A robot's outer arm needs a cover over its motors, belts and live leads. Datum: elbow axis x = y = 0, top of the arm's metal rim z = 0; the arm points to −y; mm.

- Rim outline: arc of radius 62 about the elbow, greatest width 129, sides straight from the elbow to y −160 and then of radius 497, nose arc of radius 49 centred at y −284. The outside is machined down to z −9.5.
- M3 threads in the rim at (±59, −24) and (±56.5, −226).
- A steel plate with its top at z 122 has M3 threads at (±45.5, −91.5) and (±24, 41). Its fittings, within x ±41.5, y −87.5 to 41.5, must stay reachable.
- Tallest motor: 40 square at y −140, up to z 107.
- At (0, −275) a shaft passes, with a collar that sweeps 36.3 and comes down to z 77. The shaft's nut is 56 across up to z 33.5; the stop cap on it is 44 across up to z 51 and narrows to 35 at z 77; the nut's bracket, up to z 23.5, reaches forward to y −316.
- Signal lamp with a 12 thread at (0, −112), on top.
- Flame-retardant; removed for service; 1,000 a year.

At 1,000 a year an injection mould pays for a curved shell with this many openings. PC-ABS V0 is tough and meets the flame requirement.

The wall is 2.5 mm with 1.5° of draft on the sides. A 2 mm skirt hangs 8.5 mm over the machined rim with about 0.9 mm of play, so it hides the joint without binding. The shell rests on the rim and on the steel plate; four screws hold it at each.

The rim screws lie at the foot of open flutes, where a driver reaches them from above and the mould needs no slides. Inside, the flutes meet the wall with a 2 mm radius.

The roof stays high over the motors and then slopes to the nose. A sleeve round the shaft has a 40 mm bore, which leaves the collar just under 2 mm all round for moulding scatter. One window frees all the plate's fittings.

CAD program (FreeCAD, mm):

```python
"""Arm cover. The top of the metal rim, z = 0 in the brief, lies at z = 337.5 here; x and y are the same."""

import math
import FreeCAD as App
import Part
from FreeCAD import Vector


def mirrored(points):
    """The points and their images across x = 0."""
    return [(side * x, y) for x, y in points for side in (1, -1)]


ARM2 = 275
RIM_REAR_R, RIM_HALF, RIM_SIDE_R, RIM_NOSE_R, RIM_NOSE_Y = 65, 67.5, 500, 52, -284
SKIRT_LOW, LEDGE_Z, SHELL_INSET, SHELL_WALL, SKIRT_WALL = 329, 340, 3.5, 2.5, 2
SHELL_DRAFT = math.tan(math.radians(1.5))
HOOD = [(75, 456.5), (-30, 456), (-100, 454.5), (-150, 450.5), (-183, 444.5), (-207, 437.5), (-236, 425), (-260, 411), (-285, 393), (-305, 377), (-345, 341)]
PLINTH_TOP, PLINTH_HALF, PLINTH_FRONT, PLINTH_REAR_R, PLINTH_BLEND = 462, 53, -98, 57, 1.5
WINDOW_HALF, WINDOW_FRONT = 42.5, -88
LAMP_Y, LAMP_LOBE_R = -112, 14
FLUTES, FLUTE_SHAPES = [(59, -24), (56.5, -226)], [(3.7, 0.011), (5, 0.018)]  # places; radius and draft
FLUTE_BLEND = 2  # inside the cover, where a flute meets the wall
SLEEVE_TOP, SLEEVE_STEP, SLEEVE_NECK_D, SLEEVE_BORE, SLEEVE_D = 451, 440, 44, 40, 52  # the stop collar and its screw pass through the bore, with room for the moulding's scatter
CLEAR = {3: 3.4, 4: 4.5, 5: 5.5, 6: 6.6, 8: 9}
HOOD_TOP_SCREWS = mirrored([(45.5, -91.5), (24, 41)])


def rounded(before, corner, after, radius):
    """Three points of the arc that rounds a corner between two straight lines."""
    a, b = (before - corner).normalize(), (after - corner).normalize()
    half = a.getAngle(b) / 2
    reach = radius / math.tan(half)
    middle = (a + b).normalize() * (radius / math.sin(half) - radius)
    return [corner + a * reach, corner + middle, corner + b * reach]


def figure(*parts):
    """A face through corners (x, y), or (x, y, radius) if rounded; a list of three points is an arc, a longer one a spline."""
    edges, runs = [], [[Vector(p[0], p[1], 0) for p in (part if isinstance(part, list) else [part])] for part in parts]
    outline = []
    for part, before, run, following in zip(parts, runs[-1:] + runs[:-1], runs, runs[1:] + runs[:1]):
        if isinstance(part, tuple) and len(part) == 3:
            run = rounded(before[-1], run[0], following[0], part[2])
        outline.append(run)
    for run, following in zip(outline, outline[1:] + outline[:1]):
        if len(run) == 3:
            edges.append(Part.Arc(*run).toShape())
        elif len(run) > 3:
            spline = Part.BSplineCurve()
            spline.interpolate(run)
            edges.append(spline.toShape())
        if (run[-1] - following[0]).Length > 1e-6:
            edges.append(Part.LineSegment(run[-1], following[0]).toShape())
    return Part.Face(Part.Wire(edges))


def turned(face, x=0, y=0):
    """Revolves a half section (radius, z) about the upright at x, y."""
    section = face.rotated(Vector(0, 0, 0), Vector(1, 0, 0), 90).translated(Vector(x, y, 0))
    return section.revolve(Vector(x, y, 0), Vector(0, 0, 1), 360)


def drafted(plan, z0, z1, slope, inset=0.0):
    """A solid on plan(inset) at z0, whose walls lean in by slope on their way to z1."""
    wires = [plan(inset + slope * abs(z - z0)).OuterWire.translated(Vector(0, 0, z)) for z in (z0, z1)]
    return Part.makeLoft(wires, True, True)


def across(face, half=100):
    """A side view (y, z) drawn out along x."""
    place = App.Placement(Vector(-half, 0, 0), App.Rotation(Vector(1, 1, 1), 120))
    return face.transformed(place.toMatrix()).extrude(Vector(2 * half, 0, 0))


def edges_at(part, test):
    found = []
    for e in part.Edges:
        if e.Degenerated:
            continue
        first, last = e.ParameterRange
        if all(test(e.valueAt(first + t * (last - first))) for t in (0, 0.5, 1)):
            found.append(e)
    return found


def level_edges(part, level):
    return edges_at(part, lambda p: abs(p.z - level) < 0.01)


def plan_distance(plan, p):
    """How far p lies outside a plan, seen from above."""
    return plan.distToShape(Part.Vertex(p.x, p.y, 0))[0]


def rim_plan(inset=0.0):
    """The outer arm from above: round at the elbow, widest in the middle, drawn in to the nose."""
    rear, side, nose = RIM_REAR_R - inset, RIM_SIDE_R - inset, RIM_NOSE_R - inset
    turn = math.acos((RIM_SIDE_R - RIM_HALF) / (RIM_SIDE_R - RIM_NOSE_R))
    hub = Vector(RIM_HALF - RIM_SIDE_R, RIM_NOSE_Y + (RIM_SIDE_R - RIM_NOSE_R) * math.sin(turn), 0)
    lean = math.atan2(hub.y, hub.x) + math.acos((RIM_REAR_R - RIM_SIDE_R) / hub.Length)
    arc = [(hub.x + side * math.cos(t), hub.y + side * math.sin(t)) for t in (lean, (lean - turn) / 2, -turn)]
    x, y = rear * math.cos(lean), rear * math.sin(lean)
    other = [(-u, v) for u, v in arc[::-1]]
    return figure([(-x, y), (0, rear), (x, y)], arc, [arc[2], (0, RIM_NOSE_Y - nose), other[0]], other)


def plinth_plan(inset=0.0):
    half, rear, front, lobe = PLINTH_HALF - inset, PLINTH_REAR_R - inset, PLINTH_FRONT + inset, LAMP_LOBE_R - inset
    y, blend = rear - half, 7 + inset
    return figure([(-half, y), (0, rear), (half, y)], (half, front, 8 - inset), (lobe, front, blend), [(lobe, LAMP_Y), (0, LAMP_Y - lobe), (-lobe, LAMP_Y)],
                  (-lobe, front, blend), (-half, front, 8 - inset))


def flute(x, y, radius, draft, wall=0.0):
    """The way down to a cover screw: a groove that opens outward and upward; with a wall, its back, down through the ledge."""
    def plan(inset):
        r, side = radius - inset, math.copysign(1, x)
        u, v = r * math.sin(math.radians(42)), r * math.cos(math.radians(42))
        return figure([(x - side * u, y - v), (x - side * r, y), (x - side * u, y + v)], (x + side * (20 - u), y + v + 18), (x + side * (20 - u), y - v - 18))
    return drafted(plan, LEDGE_Z - 3 * wall, PLINTH_TOP + 5, -draft, (2 * draft - 1) * wall)


def hood(wall=0.0):
    """The green cover as a whole; with a wall, the room under it."""
    slopes = [math.atan2(b[1] - a[1], a[0] - b[0]) for a, b in zip([HOOD[0], *HOOD], [*HOOD[1:], HOOD[-1]])]
    roof = [(y - wall * math.sin(t), z - wall * math.cos(t)) for (y, z), t in zip(HOOD, slopes)]
    neck, foot = (SLEEVE_BORE if wall else SLEEVE_NECK_D) / 2, SLEEVE_D / 2 - wall
    flutes = [flute(side * x, y, *shape, wall) for (x, y), shape in zip(FLUTES, FLUTE_SHAPES) for side in (1, -1)]

    body = drafted(rim_plan, LEDGE_Z - 5, PLINTH_TOP, SHELL_DRAFT, SHELL_INSET + wall - 5 * SHELL_DRAFT)
    if wall:
        body = body.cut(flutes)
        body = body.makeFillet(FLUTE_BLEND, [e for e in body.Edges if e.BoundBox.ZLength > 50 and any(7 < abs(e.CenterOfMass.y - y) < 20 for _, y in FLUTES)])
    body = body.common(across(figure(roof, (roof[-1][0], SKIRT_LOW), (roof[0][0], SKIRT_LOW))))
    body = body.makeFillet(1 if wall else 2, edges_at(body, lambda p: p.z > LEDGE_Z))

    body = body.fuse(turned(figure((0, 360), (foot + 2, 360), (foot, SLEEVE_STEP - wall, 1.5), (neck + 0.2, SLEEVE_STEP - wall), (neck, SLEEVE_TOP + wall), (0, SLEEVE_TOP + wall)), y=-ARM2))
    body = body.makeFillet(4 + wall, edges_at(body, lambda p: foot < math.hypot(p.x, p.y + ARM2) < foot + 1.9 and p.z < SLEEVE_STEP - 6))

    body = body.fuse(drafted(plinth_plan, 445, PLINTH_TOP - wall, 0.05, wall - 0.8))
    if not wall:
        around = plinth_plan(-1)
        body = body.makeFillet(PLINTH_BLEND, edges_at(body, lambda p: 446 < p.z < PLINTH_TOP - 1 and p.y > LAMP_Y - 20 and plan_distance(around, p) < 0.01))
    body = body.makeFillet(0.7 if wall else 2, level_edges(body, PLINTH_TOP - wall))

    body = body.fuse(drafted(rim_plan, SKIRT_LOW - wall, LEDGE_Z - wall, 0.01, SKIRT_WALL if wall else 0))
    if not wall:
        within = rim_plan(1)
        body = body.makeFillet(1, edges_at(body, lambda p: abs(p.z - LEDGE_Z) < 0.01 and plan_distance(within, p) > 0.1))
        body = body.cut(flutes).removeSplitter()
    return body


def cone(x, y, d, z0, z1):
    """A cored hole, d across at z1."""
    return Part.makeCone(d / 2 + 0.02 * (z1 - z0), d / 2, z1 - z0, Vector(x, y, z0))


def hood_openings():
    def window(inset):
        half, front = WINDOW_HALF - inset, WINDOW_FRONT + inset
        return figure([(-half, 0), (0, half), (half, 0)], (half, front, 7), (-half, front, 7))

    top = [(at, CLEAR[3]) for at in HOOD_TOP_SCREWS] + [((0, LAMP_Y), 12.2)]
    return [drafted(window, PLINTH_TOP + 1, PLINTH_TOP - 4, -0.02), *(cone(*at, d, PLINTH_TOP - 4, PLINTH_TOP + 1) for at, d in top),
            *(cone(*at, CLEAR[3], LEDGE_Z - 4, LEDGE_Z + 0.5) for at in mirrored(FLUTES))]


cover = hood().cut(hood(SHELL_WALL))
cover = cover.cut(hood_openings())

result = cover
Part.show(result)
```
